Design the propeller that moves about 87 litres a minute through a pool cleaner's 46.6 mm duct at 3,700 rpm, taking no more than 40 mN m, with 140 mN m if it jams. It slides onto a 3.175 mm stainless shaft that has a 1.5 x 10 mm cross pin and ends in an M3 thread for a lock nut with 5.5 mm flats; from the hub's inner end, the pin's axis is 1.25 mm up, and a wall with finger bars stands 13.3 mm up. Sand and chlorinated water pass through it, and 60,000 are needed a year.

Glass-filled PP takes up no water, resists chlorine and is stiff enough for thin blades. At this volume it is moulded.

The diameter is 45 mm, which leaves 0.8 mm to the duct. With 27 mm pitch the water would advance 1.67 m/s at 3,700 rpm without slip. Over the 1,490 mm² between hub and tips that is 2.5 L/s, against the 1.45 needed, so there is room for slip and resistance.

Three blades, 1.7 mm thick along the shaft, each span 96° of their 120°. They don't overlap, so a plain two-part mould can open along the shaft, if the hub lets it. A hub that narrows by 0.6° all the way from its inner end leaves an undercut of up to 0.11 mm a side beneath the blades. So under the blades it tapers the other way, from 11.2 mm across at its inner end and widening by 0.6° a side up to them; above them it narrows by 0.5° a side. Between the blades the two tapers meet along a slope, about 20° off the shaft's line, where the mould's halves can shut without rubbing.

A 2 mm deep slot across the hub's inner end fits over the pin. At a jam, 140 mN m puts about 21 N on each side, some 4 MPa. The nut sits in a recess 7.9 mm up and clamps the hub onto the pin. The hub is 12.5 mm long and stays 0.8 mm short of the wall.

The model, in CadQuery:

```python
"""Propeller. Three right-handed blades. The nut, at 0.15 N m, clamps the hub onto the shaft's cross pin (25 MPa), which drives it by its slot."""

import math
import cadquery as cq

DRAFT = 1.0
SHAFT_D = 3.175
HUB_D = 11.2  # at its inner end
HUB_L = 12.5
HUB_GRIP = 7.9
BLADE_Z = 7.8
DRIVE_PIN, DRIVE_SLOT = (1.5, 10), 2  # cross pin in the shaft, and the depth of its slot in the hub
PROP_D, PROP_PITCH, BLADES, BLADE_SPAN, BLADE_T = 45, 27, 3, 96, 1.7
AXIS = (0, 0, 0), (0, 0, 1)


def tan(degrees):
    return math.tan(math.radians(degrees))


def post(z, d, height, draft=DRAFT):
    """A round boss or core pin of diameter d at height z."""
    return cq.Workplane(obj=cq.Solid.makeCone(d / 2, d / 2 - height * tan(draft), height, cq.Vector(0, 0, z)))


def blade_sections(low, high, reach=None, more=0.0):
    """Radial sections of one blade, between two heights from its screw surface."""
    tips, sections = (0.62, 0.9, 0.99, 1, 1, 0.97, 0.8), []
    for k, tip in enumerate(tips):
        angle = (BLADE_SPAN + 2 * more) * (k / (len(tips) - 1) - 0.5)
        z, inner, outer = BLADE_Z + PROP_PITCH * angle / 360, HUB_D / 2 - 0.7, reach or tip * PROP_D / 2
        corners = [(inner, 0, z + low), (outer, 0, z + low), (outer, 0, z + high), (inner, 0, z + high)]
        section = cq.Wire.makePolygon([cq.Vector(*corner) for corner in corners], close=True)
        sections.append(section.rotate(cq.Vector(*AXIS[0]), cq.Vector(*AXIS[1]), angle))
    return sections


r = DRIVE_PIN[0] / 2 + 0.03
# The upper mould half's room round the hub: over one blade, then down the gap to the next. Its ends lie within the blades.
over = blade_sections(0, 10, HUB_D, -1)
over.append(over[0].rotate(cq.Vector(*AXIS[0]), cq.Vector(*AXIS[1]), 360 / BLADES + 1))
over = cq.Workplane(obj=cq.Solid.makeLoft(over, True))
blade = cq.Workplane(obj=cq.Solid.makeLoft(blade_sections(-BLADE_T / 2, BLADE_T / 2)))

propeller = post(0, HUB_D, HUB_L, -0.6)  # under the blades the hub widens upward
for k in range(BLADES):
    propeller = propeller.cut(over.rotate(*AXIS, k * 360 / BLADES))
propeller = propeller.union(post(2, HUB_D, HUB_L - 2, 0.5))  # above them it narrows
for k in range(BLADES):
    propeller = propeller.union(blade.rotate(*AXIS, k * 360 / BLADES))

shaft = cq.Workplane("XY").circle(SHAFT_D / 2 + 0.025).extrude(HUB_L)
slot = (
    cq.Workplane("YZ")
    .polyline([(r + 0.15, -1), (r, DRIVE_SLOT), (-r, DRIVE_SLOT), (-r - 0.15, -1)])
    .close()
    .extrude(HUB_D, both=True)
    .edges("|X and >Z")
    .fillet(r - 0.02)
)
propeller = propeller.cut(shaft).cut(slot)
propeller = propeller.cut(post(HUB_GRIP, 8, HUB_L, -DRAFT))  # room for the nut

result = propeller
```
